Heights are from the ground. This part is the upper half of a leg that joins the landing frame of a spraying drone to its hub.

- Below, it slides down into a lower leg with a 10.2 mm bore, whose rim is at 238 mm and which has 3.4 mm cross holes at 155 and 223 mm.
- At 333 mm a rail fitting with a 10.1 mm bore sits round it, held by a 3 mm spring pin.
- At the top it enters a socket with a 10.1 mm bore, from its mouth at 392 mm to its floor at 412 mm. An M3 bolt crosses at 401 mm.

All cross holes run sideways. A hard landing presses on the leg with about 170 N and bends it sideways, with up to 10 N m at the top socket. In flight the landing frame and its full 20 litre tank hang on the four legs, about 55 N each. Spray reaches it. Four per aircraft, 1,200 a year.

The weakest place is the bolt hole in the top socket, since it cuts the two sides that the bending loads most. A 10 × 1.5 mm tube keeps a section modulus of about 41 mm³ there. Even if the full 10 N m reached it, the stress would be about 240 MPa. That is too close to the yield of 6061, so I use 7075-T6, which yields near 500 MPa.

The leg is drawn tube, sawn to 269 mm: from 143 mm, which leaves 12 mm below the lowest bolt, up to the socket's floor at 412 mm. It stands on that floor, so the landing push does not hang on the top bolt. In flight that bolt holds the leg's share of the full tank: 55 N on two 1.5 mm walls, or about 6 MPa under a 3 mm bolt. It overlaps the lower leg by 95 mm, where two bolts, 68 mm apart, carry the push.

All four holes lie in one plane and are drilled in one jig: 3.4 mm for the M3 bolts and 3 mm for the spring pin. Both ends have a 0.5 mm chamfer to slide in easily. The tube is left bare, so spray should be rinsed off.

The part in build123d (millimetres):

```python
"""Upper leg."""

from build123d import *

ARM_Z = 448
MOTOR_R = 850
LEAD_IN = 0.5
CLEAR = {3: 3.4, 4: 4.5, 5: 5.5}
HUB_GAP = 40
PLATE_T = 2
HUB_FLOOR = ARM_Z - HUB_GAP / 2
HUB_UNDER = HUB_FLOOR - PLATE_T
CLAMP_R = 108
ARM_D, ARM_WALL = 30, 1.5
ARM_START = 100
ARM_KEY_HOLE = 4.1
POD_STOP_X = 38
POD_KEY_X = 50
ARM_END = MOTOR_R - POD_STOP_X
LEG_X, LEG_Y = 135, 118
SKID_X, SKID_L = 238, 560
TUBE_D, TUBE_WALL = 12, 2
LOWER_LEG_WALL, LOWER_LEG_TOP = 0.9, 238
THIN_D, THIN_WALL = 10, 1.5
LEG_BOLTS_Z = (155, 223)
UPPER_LEG_FOOT = 143
RAIL_Z = 333
FOAM_D = 38
SKID_Z = FOAM_D / 2
TEE_WALL = 2
TEE_FLOOR = 1.5
TEE_PIN_D = 3
FOOT_TEE = (TUBE_D, 61, 16)  # tube, length from the run's axis, place of the branch's pin or bolt
SKID_TEE = (TUBE_D, 28, 19)
RAIL_TEE = (THIN_D, 24, 16)
LEG_SOCKET_H, LEG_SOCKET_DEPTH, LEG_SOCKET_BOLT = 34, 20, 9
PUMP_Y = -50
BRACKET_BOLT_Y = 14
STUB_X = (-13, 50)
EYE_BOLT_X = -3
TO_X = Rot(0, 90, 0)
TO_Y = Rot(-90, 0, 0)


def circles_of(part, radius):
    return part.edges().filter_by(GeomType.CIRCLE).filter_by(lambda e: abs(e.radius - radius) < 1e-4)


def make_tube(d, wall, start, end, holes_x=(), holes_y=(), lead_in=0):
    """A tube along Z, drilled across X and across Y at (z, diameter), with a lead-in on both ends."""
    with BuildPart() as tube:
        with BuildSketch(Plane.XY.offset(start)):
            Circle(d / 2)
            Circle(d / 2 - wall, mode=Mode.SUBTRACT)
        extrude(amount=end - start)
        if lead_in:
            chamfer(circles_of(tube, d / 2), lead_in)
        for turn, holes in ((TO_X, holes_x), (TO_Y, holes_y)):
            for z, size in holes:
                with Locations(Pos(0, 0, z) * turn):
                    Cylinder(size / 2, 2 * d, mode=Mode.SUBTRACT)
    return tube.part


def tee_sizes(tube):
    """Diameters of head and shank, and the height of the branch's floor over the run's axis."""
    return tube + 3 * TEE_WALL, tube + 2 * TEE_WALL, tube / 2 + TEE_FLOOR


def both_ways(z, d):
    return [(-z, d), (z, d)]


LEG_SOCKET_Z = HUB_UNDER - LEG_SOCKET_H
CROSS_HALF, RAIL_HALF = SKID_X - tee_sizes(TUBE_D)[2], LEG_Y - tee_sizes(THIN_D)[2]
LEG_BOLT_HOLES = [(z, CLEAR[3]) for z in LEG_BOLTS_Z]
TUBES = {  # diameter, wall, from, to, holes across x, holes across y, lead-in; the upper leg's top end stops on its socket's floor
    "arm": (ARM_D, ARM_WALL, ARM_START, ARM_END, [(CLAMP_R, ARM_KEY_HOLE), (MOTOR_R - POD_KEY_X, ARM_KEY_HOLE)]),
    "skid": (TUBE_D, TUBE_WALL, -SKID_L / 2, SKID_L / 2, [], both_ways(LEG_Y, TEE_PIN_D), LEAD_IN),
    "cross_tube": (TUBE_D, TUBE_WALL, -CROSS_HALF, CROSS_HALF, both_ways(SKID_X - SKID_TEE[2], TEE_PIN_D), both_ways(LEG_X, TEE_PIN_D), LEAD_IN),
    "lower_leg": (TUBE_D, LOWER_LEG_WALL, SKID_Z + tee_sizes(TUBE_D)[2], LOWER_LEG_TOP, LEG_BOLT_HOLES, [(SKID_Z + FOOT_TEE[2], CLEAR[3])]),
    "upper_leg": (THIN_D, THIN_WALL, UPPER_LEG_FOOT, LEG_SOCKET_Z + LEG_SOCKET_DEPTH, [*LEG_BOLT_HOLES, (RAIL_Z, TEE_PIN_D), (LEG_SOCKET_Z + LEG_SOCKET_BOLT, CLEAR[3])], [], LEAD_IN),
    "side_rail": (THIN_D, THIN_WALL, -RAIL_HALF, RAIL_HALF, both_ways(LEG_Y - RAIL_TEE[2], TEE_PIN_D) + [(PUMP_Y + y, CLEAR[3]) for y in (-BRACKET_BOLT_Y, BRACKET_BOLT_Y)], []),
    "nozzle_stub": (TUBE_D, TUBE_WALL, *STUB_X, [], [(EYE_BOLT_X, CLEAR[3])]),
}

result = make_tube(*TUBES['upper_leg'])
```
